Wire turning round the end of a stator tooth needs a smooth, insulating support. One design must serve both ends of all twelve teeth. Datum: the stack's end face, with heights from the motor axis and widths from the tooth's centreline.
- Tooth 2.8 mm wide between shoe (11.3) and yoke (15.6); two 1 mm holes at (±2.4, 16.7).
- Two dimples, 1 mm wide, may stand 0.15 mm proud at heights 12.4 and 15.6.
- Slot liners of 0.19 mm film overlap the tooth's end by 1.6 mm.
- The coil, of 0.34 mm wire, builds up 1.25 mm on its bed at the shoe and 2.3 mm at the yoke.
- Two 0.8 mm terminal pins, knurled to 0.86 mm, 2 mm deep, at radius 16.5, 6° to each side.
- A circuit board rests 5 mm above the stack.
- A 2.05 mm keyway from height 17.1 outward stays open.
- Room: bore 21 mm, housing 35.3 mm (at one end 34.1 mm beyond 4 mm from the stack), and a 30° share of the ring.
- 130 °C, 200 V; 2.4 million a year.

The cap has to carry the tooth's shape onward, so its bed is also 2.8 mm wide. The bed is 2.3 mm high: 1.6 mm of straight side for the liners to lie on, then a 0.7 mm radius that the wire can bend round.

Flanges 3.6 mm high, one over the shoe and one over the yoke, keep the coil's end from sliding off. At the shoe the coil stands 2.3 + 1.25 = 3.55 mm high, just within its flange. At the yoke it stands 2.3 + 2.3 = 4.6 mm high, so its top 1 mm has only the board's seat behind it, 1.6 mm wide; a winding trial must show that the outermost turns stay there. The outer flange holds the pins in 0.78 mm holes, which their knurls cut into by 0.04 mm a side, and a narrow block between them rises to 5 mm as the board's seat. The keyway's notch runs through this flange.

Two tapered pegs, 1.2 mm long, locate the cap in the stack's holes until liners and wire trap it. Small pockets clear the dimples, so it sits flat. Its sides stay 0.15 mm from the slot's middle, which leaves 0.3 mm between neighbours. Glass-filled PBT with a V0 rating is moulded with half a degree of draft.

The model, in CadQuery:

```python
"""Insulator cap. Carries the tooth's section on under the liners, to a bed for the coil's end; the outer flange holds two pins and seats the board."""

import math
import cadquery as cq

DRAFT = 1
DOWEL_D = 2
STATOR_KEY_Y = 17.2
SLOTS = 12
HALF_SLOT = math.tan(math.pi / SLOTS)
TOOTH_W = 2.8
SHOE_Y = 11.3
YOKE_Y = 15.6
PEGS, PEG_D, PEG_H = [(-2.4, 16.7), (2.4, 16.7)], 1, 1.2
DIMPLES = [(0, 12.4), (0, 15.6)]
DIMPLE_D = 1
DIMPLE_H = 0.15
KEYWAY_W, KEYWAY_Y = DOWEL_D + 0.05, STATOR_KEY_Y - 0.1
LINER_LAP = 1.6
BED_R = 0.7
BED_H = LINER_LAP + BED_R
CAP_IN_D, CAP_OUT_D, CAP_GAP, CAP_FLANGE_H, CAP_SEAT_W, CAP_SEAT_Y, CAP_H = 21.1, 34.9, 0.15, 3.6, 1.6, 16.5, 5
PIN_R = 16.5
PIN_D = 0.8
PIN_IN = 2
PIN_FIT = 0.02
PIN_ANGLE = 6  # to each side of a tooth; steps of 12 and 18 degrees let the board go on only in whole tooth steps


def turned_by(point, angle):
    c, s = math.cos(math.radians(angle)), math.sin(math.radians(angle))
    return point[0] * c - point[1] * s, point[0] * s + point[1] * c


TEETH = [k * 360 / SLOTS for k in range(SLOTS)]
PINS = [turned_by((0, PIN_R), tooth + side * PIN_ANGLE) for tooth in TEETH for side in (-1, 1)]


def slot_edge(y, gap):
    """How far a line that keeps this gap to the slot's middle lies from the tooth's, at height y."""
    return y * HALF_SLOT - gap / math.cos(math.pi / SLOTS)


def tooth_sector(y0, y1):
    """A cap's share of the ring between two heights."""
    points = [(side * slot_edge(y, CAP_GAP), y) for side, y in ((1, y0), (1, y1), (-1, y1), (-1, y0))]
    return cq.Sketch().polygon(points + points[:1])


def cap_flange():
    return (
        tooth_sector(YOKE_Y, CAP_OUT_D)
        .circle(CAP_OUT_D / 2, mode="i")
        .push([(0, KEYWAY_Y + KEYWAY_W / 2)])
        .rect(KEYWAY_W, KEYWAY_W, mode="s")
        .reset()
    )


def cap_seat():
    return (
        cq.Workplane("XY")
        .center(0, (YOKE_Y + CAP_SEAT_Y) / 2)
        .rect(CAP_SEAT_W, CAP_SEAT_Y - YOKE_Y)
        .extrude(CAP_H, taper=DRAFT / 2)
    )


def dimple_rooms():
    room = cq.Solid.makeCone(DIMPLE_D / 2 + 0.15, DIMPLE_D / 2 + 0.1, 2 * DIMPLE_H)
    return cq.Workplane("XY").pushPoints(DIMPLES).eachpoint(lambda loc: room.moved(loc))


flange = cq.Workplane("XY").placeSketch(cap_flange()).extrude(CAP_FLANGE_H, taper=DRAFT / 2)

inner_flange = (
    cq.Workplane("XY")
    .placeSketch(tooth_sector(CAP_IN_D / 4, SHOE_Y).circle(CAP_IN_D / 2, mode="s"))
    .extrude(CAP_FLANGE_H, taper=DRAFT / 2)
)

bed_section = (
    cq.Sketch()
    .push([(0, BED_H / 2)])
    .trapezoid(TOOTH_W, BED_H, 90 - DRAFT / 2)
    .reset()
    .vertices(">Y")
    .fillet(BED_R)
    .reset()
)
bed = (
    cq.Workplane("XZ", origin=(0, SHOE_Y - 0.1, 0))
    .placeSketch(bed_section)
    .extrude(SHOE_Y - YOKE_Y - 0.2)
)

peg = cq.Solid.makeCone(PEG_D / 2 - 0.08, PEG_D / 2 - 0.03, PEG_H, cq.Vector(0, 0, -PEG_H))
pegs = cq.Workplane("XY").pushPoints(PEGS).eachpoint(lambda loc: peg.moved(loc))

pin_holes = (
    cq.Workplane("XY", origin=(0, 0, CAP_FLANGE_H))
    .pushPoints(PINS[:2])
    .circle((PIN_D - PIN_FIT) / 2)
    .extrude(-PIN_IN)
)

result = (
    flange.union(cap_seat())
    .union(bed)
    .union(inner_flange)
    .union(pegs)
    .cut(dimple_rooms())
    .cut(pin_holes)
)
```
